Between a servo motor and its gearbox sits an end piece that holds the rotor's front bearing and keeps the gear oil out. Distances are from its front flange face, on the motor axis. Ahead, beyond a 0.5 mm card gasket, lies a 145 mm square adapter with a 52 mm register and four M8 bolts on a 124 mm square; the mating gear's rear face is 25 mm ahead and its shaft end 21 mm, while the pinion's teeth reach 42 mm. A 24 x 40 x 7 seal and a 25 x 52 x 15 bearing go inside, the bearing's front at 4 mm behind the face, held by a 74 mm ring with three M4 screws on a 62 mm circle. Between seal and bearing the shaft carries a circlip and a 35 mm shim. The housing begins 12 mm behind, with a 107 mm bore and M6 threads at (±49, ±35). The bearing sees 1.15 kN at peak. Make 3,000 a year.

The piece must line up three things on one axis: register, bearing and housing bore. It is die cast in A380, which suits the ribs and thin walls at 3,000 a year, and its seats are then turned on both sides.

The nose is 19.5 mm long. That brings it into the register before pinion and gear touch, so the teeth are not used to find the centre, and it still stops 5.5 mm short of the gear. An O-ring groove on the nose holds the oil, because the M8 bolts are too far out to press a gasket there.

The bearing seat is 0.2 mm shallower than the bearing, so the ring clamps the bearing and not the hub. A spigot 9 mm long centres the housing and has its own O-ring groove. Six ribs join hub and spigot across a 4.5 mm web. The flange is hollowed from the front, with solid bosses left round the bolts.

The part in CadQuery (millimetres):

```python
"""Front shield, from its front flange face, with Z toward the housing; ADAPTER_BACK and HOUSING_FRONT count from the gearbox's output face."""

from math import atan2, cos, degrees, hypot, radians, sin, tan
import cadquery as cq

GASKET = 0.5
ADAPTER_BACK = 103.5
SHIELD_FRONT = ADAPTER_BACK + GASKET
HOUSING_FRONT = 116
REGISTER_PLAY = 0.04
SPIGOT_PLAY = 0.02  # the mean of a transition fit, H7/j6, which centres the air gap; the four screws draw a tight shield home
LEAD_IN, SEAM_EDGE = 0.5, 0.8
DRAFT, POCKET_DRAFT = 1.2, 3
FRONT_BEARING = (25, 52, 15)
MOTOR_SEAL = (24, 40, 7)
CORD_DEPTH = 1.5
CORD_WIDTH = 2.65
PITCH = {3: 0.5, 4: 0.7, 5: 0.8, 6: 1, 8: 1.25}
CLEARANCE = {3: 3.4, 4: 4.5, 6: 6.6, 8: 9}
FLANGE = 145
FLANGE_CORNER = 4
BOLT_SQUARE = 124
BOLTS = [(a * BOLT_SQUARE / 2, b * BOLT_SQUARE / 2) for a in (-1, 1) for b in (-1, 1)]
REGISTER_D = 52
COUNTERBORE_D = 11
SPIGOT_D = 107
PORT = (49, 35)  # the housing's M6 threads
PORTS = [(a * PORT[0], b * PORT[1]) for a in (-1, 1) for b in (-1, 1)]
SHIELD_T = HOUSING_FRONT - SHIELD_FRONT
NOSE_L, NOSE_BORE = 19.5, 40.6  # the nose is in the adapter's register before the teeth meet
MOTOR_SEAL_MOUTH, MOTOR_SEAL_BACK, FRONT_SEAT_AT, FRONT_HUB_D, CLIP_HOLE_D = -9, -1.5, 4, 63, 37
CAP_NIP = 0.2  # the outer ring stands proud of the hub, so the cap clamps it
FRONT_HUB_END = FRONT_SEAT_AT + FRONT_BEARING[2] - CAP_NIP
CAP_CIRCLE = 62
CAP_ANGLES = (90, 210, 330)
CAP_BOSS_D = 8
CAP_DEPTH = 8.5
WEB, RIB, SPIGOT_L, SPIGOT_BORE, CORD_AT = 4.5, 3, 9, 97, 3
SHIELD_SCREW_SEAT, BOSS_R, FLANGE_WALL = 6.5, 9, 4


def outline(points):
    """A half section's corners (radius, z); a third number chamfers that corner."""
    corners = []
    for k, (r, z, *edge) in enumerate(points):
        if not edge:
            corners.append((r, z))
            continue
        for r1, z1, *_ in (points[k - 1], points[(k + 1) % len(points)]):
            part = edge[0] / hypot(r1 - r, z1 - z)
            corners.append((r + (r1 - r) * part, z + (z1 - z) * part))
    return corners


def turn(points):
    """The half section, revolved about Z."""
    return cq.Workplane("XZ").polyline(outline(points)).close().revolve(360, (0, 0, 0), (0, 1, 0))


def band(d0, d1, z, width):
    """A ring or groove."""
    return turn([(d0 / 2, z), (d1 / 2, z), (d1 / 2, z + width), (d0 / 2, z + width)])


def drill_depth(d, depth):
    """The full diameter of a tapping drill runs past its thread."""
    return depth + 2 * PITCH[d]


def tapped_hole(work, d, depth):
    """Cuts blind threads, with their tapping drills, downward at the current points."""
    return work.cboreHole(d - PITCH[d], d, depth, drill_depth(d, depth))


def on_circle(d, angles):
    return [(d / 2 * cos(radians(a)), d / 2 * sin(radians(a))) for a in angles]


CAP_SPOTS = on_circle(CAP_CIRCLE, CAP_ANGLES)
SPIGOT_R = (SPIGOT_D - SPIGOT_PLAY) / 2
CORD_GROOVE_D = SPIGOT_D - 2 * CORD_DEPTH
NOSE_R = (REGISTER_D - REGISTER_PLAY) / 2
NOSE_GROOVE_D = REGISTER_D - 2 * CORD_DEPTH  # its O-ring keeps the oil in the gearbox
FRONT_SHIELD_BORES = [
    (FRONT_BEARING[1] / 2, FRONT_HUB_END, LEAD_IN), (FRONT_BEARING[1] / 2, FRONT_SEAT_AT), (CLIP_HOLE_D / 2, FRONT_SEAT_AT), (CLIP_HOLE_D / 2, MOTOR_SEAL_BACK),
    (MOTOR_SEAL[1] / 2, MOTOR_SEAL_BACK), (MOTOR_SEAL[1] / 2, MOTOR_SEAL_MOUTH), (NOSE_BORE / 2, MOTOR_SEAL_MOUTH - 1), (NOSE_BORE / 2, -NOSE_L, LEAD_IN)]
FRONT_SHIELD_NOSE = [(NOSE_R, -NOSE_L, LEAD_IN), (NOSE_R, 0)]
FRONT_SHIELD_SPIGOT = [(SPIGOT_R, SHIELD_T), (SPIGOT_R, SHIELD_T + SPIGOT_L, 0.8)]


def dish():
    """The ribbed hollow between hub and spigot."""
    lean, top = tan(radians(POCKET_DRAFT)), SHIELD_T + SPIGOT_L + 1
    outer, inner = SPIGOT_BORE / 2 + lean, FRONT_HUB_D / 2 - (top - FRONT_HUB_END) * lean
    spread = (top - WEB) * lean
    hollow = (
        turn([(inner, top), (outer, top), (outer - spread, WEB), (inner + spread, WEB)])
        .faces("<Z").edges().fillet(1.5)
    )
    rib_h = SHIELD_T + 1
    ribs = (
        cq.Workplane("XY", origin=(0, 0, SHIELD_T + 4 - rib_h))
        .polarArray((SPIGOT_BORE + FRONT_HUB_D) / 4, 90, 360, 6)
        .rect(SPIGOT_BORE / 2 - FRONT_HUB_D / 2 + 4 + 2 * rib_h * lean, RIB - 0.5 + 2 * rib_h * lean)
        .extrude(rib_h, taper=POCKET_DRAFT)
    )
    hollow = hollow.cut(ribs)
    for x, y in CAP_SPOTS:
        boss = cq.Solid.makeCone(CAP_BOSS_D / 2 + top * lean / 2, CAP_BOSS_D / 2, top, cq.Vector(x, y, 0))
        hollow = hollow.cut(cq.Workplane(obj=boss))
    return hollow


def pockets():
    """The flange's cores, round its bosses and ribs."""
    floor = cq.Workplane("XY", origin=(0, 0, -1))
    boss = FLANGE - BOLT_SQUARE + 2 * BOSS_R - 2
    corner = cq.Sketch().rect(boss, boss).vertices().fillet(BOSS_R - 1)
    cores = (
        floor.rect(FLANGE - 2 * FLANGE_WALL, FLANGE - 2 * FLANGE_WALL)
        .extrude(SHIELD_T - FLANGE_WALL + 1, taper=POCKET_DRAFT)
    )
    for a in (-1, 1):
        for b in (-1, 1):
            cores = cores.cut(
                cq.Workplane("XY", origin=(a * FLANGE / 2, b * FLANGE / 2, -1))
                .placeSketch(corner).extrude(SHIELD_T, taper=-POCKET_DRAFT)
            )
    cores = cores.cut(
        cq.Workplane("XY", origin=(0, 0, -1)).circle(SPIGOT_D / 2 - 1).extrude(SHIELD_T, taper=-POCKET_DRAFT)
    )
    for x, y in PORTS:
        cores = cores.cut(
            cq.Workplane("XY", origin=(0.85 * x, 0.85 * y, -1))
            .slot2D(0.3 * hypot(x, y) + 2 * BOSS_R - 1, 2 * BOSS_R - 1, degrees(atan2(y, x)))
            .extrude(SHIELD_T, taper=-POCKET_DRAFT)
        )
    for size in ((FLANGE, RIB), (RIB, FLANGE)):
        cores = cores.cut(
            cq.Workplane("XY", origin=(0, 0, -1)).rect(*size).extrude(SHIELD_T, taper=-POCKET_DRAFT)
        )
    return cores


def front_shield_casting(turned):
    """The front shield round its turned outline: a cored flange, and a ribbed dish between hub and spigot."""
    panel = cq.Sketch().rect(FLANGE, FLANGE).vertices().fillet(FLANGE_CORNER + 1)
    return (
        cq.Workplane("XY").placeSketch(panel).extrude(SHIELD_T, taper=DRAFT)
        .faces("<Z or >Z").edges().chamfer(SEAM_EDGE)
        .cut(cq.Workplane("XY").circle(SPIGOT_BORE / 2).extrude(2 * SHIELD_T, both=True))
        .union(turn(turned))
        .cut(dish())
        .cut(pockets())
    )


def front_shield_outline(nose=FRONT_SHIELD_NOSE, spigot=FRONT_SHIELD_SPIGOT, bores=FRONT_SHIELD_BORES):
    """Nose, spigot and bores, closed across the dish."""
    face, rim, hub = nose[-1][1], spigot[-1][1], bores[0][1]
    return [*nose, (spigot[0][0], face), *spigot, (SPIGOT_BORE / 2 - 3, rim), (SPIGOT_BORE / 2 - 3, hub), *bores]


shield = (
    front_shield_casting(front_shield_outline())
    .cut(band(CORD_GROOVE_D, SPIGOT_D, SHIELD_T + CORD_AT, CORD_WIDTH))
    .cut(band(NOSE_GROOVE_D, REGISTER_D, -CORD_AT - CORD_WIDTH, CORD_WIDTH))
)
shield = (
    shield.copyWorkplane(cq.Workplane("XY").workplane(invert=True))
    .pushPoints(PORTS)
    .cboreHole(CLEARANCE[6], COUNTERBORE_D, SHIELD_SCREW_SEAT)
)
shield = (
    shield.copyWorkplane(cq.Workplane("XY", origin=(0, 0, SHIELD_T)))
    .pushPoints(BOLTS)
    .hole(CLEARANCE[8])
)
shield = tapped_hole(
    shield.copyWorkplane(cq.Workplane("XY", origin=(0, 0, FRONT_HUB_END))).pushPoints(CAP_SPOTS), 4, CAP_DEPTH
)

result = shield
```
